- Where a robot's rigid arm meets its crossbar, this part closes the bar's end and takes the arm's two bolts.
- Datum: the upper bolt's centre, on the face towards the arm.
- Crossbar: 40 mm square steel tube, centred 6 mm below the datum. Its end is cut 5 degrees off square, since the arm toes in, so where it meets this part its centre lies 2.2 mm ahead of the upper bolt's.
- Upper bolt: M6, driven from the arm's side. Its end comes out inside the tube, where no nut can be held.
- Lower bolt: M6 with a 10 mm hexagon head, 16.9 mm ahead of the upper one and 36.3 mm below it. It is put in from inboard, beneath the bar, and threads into the arm.
- Load: 100 N down on the hand, 320 mm ahead of the datum, so 32 N m.
- Quantity: 24 a year, one for each arm.

32 N m on bolts 40 mm apart is about 800 N each, and the upper one needs a thread in this part. That settles the thickness: 6.35 mm of S235 gives an M6 thread just over one diameter of length. The pressure in the lower hole is about 800 / (6 x 6.35) = 21 MPa.

The outline is a laser-cut rectangle, 54 by 66 mm, with corners of 8 mm. It stands 4.7 mm past the bar in front, 9.1 mm behind and 6 mm above it, which gives a weld somewhere to lie. Below, it runs 10 mm past the lower bolt's centre. The head of that bolt clears the bar's underside by about 4.5 mm.

The lower hole is 6.6 mm, plain. The upper one is tapped after welding, so heat can't spoil the thread.

CAD program (FreeCAD, mm):

```python
"""Shoulder plate. The origin is the upper bolt's centre at mid-thickness, 3.2 mm inboard of the brief's datum; x points to the rear and y up."""

import math
import FreeCAD as App
import Part
from FreeCAD import Vector

SLAB_T = 6.35
CLEAR = {3: 3.4, 4: 4.5, 5: 5.5, 6: 6.6, 8: 9, 10: 11}  # ISO 273 medium
BAR_Z = 1018
SHOULDER_Z = 1024
ARM_LEAN = 25
SHOULDER_BOLTS = 40
PAD_W, SHOULDER_PLATE_W = 20, 52


def sin(degrees):
    return math.sin(math.radians(degrees))


def cos(degrees):
    return math.cos(math.radians(degrees))


def rod(d, z0, z1, x=0, y=0):
    return Part.makeCylinder(d / 2, z1 - z0, Vector(x, y, z0))


LOWER_BOLT = (-SHOULDER_BOLTS * sin(ARM_LEAN), -SHOULDER_BOLTS * cos(ARM_LEAN))

top, low = BAR_Z - SHOULDER_Z + SHOULDER_PLATE_W / 2, LOWER_BOLT[1] - PAD_W / 2
width = SHOULDER_PLATE_W + 2
plate = Part.makeBox(width, top - low, SLAB_T, Vector(-width / 2, low, -SLAB_T / 2))
plate = plate.makeFillet(8, [e for e in plate.Edges if e.BoundBox.ZLength > SLAB_T / 2])
plate = plate.cut(rod(6, -SLAB_T, SLAB_T))
plate = plate.cut(rod(CLEAR[6], -SLAB_T, SLAB_T, *LOWER_BOLT))

result = plate
Part.show(result)
```
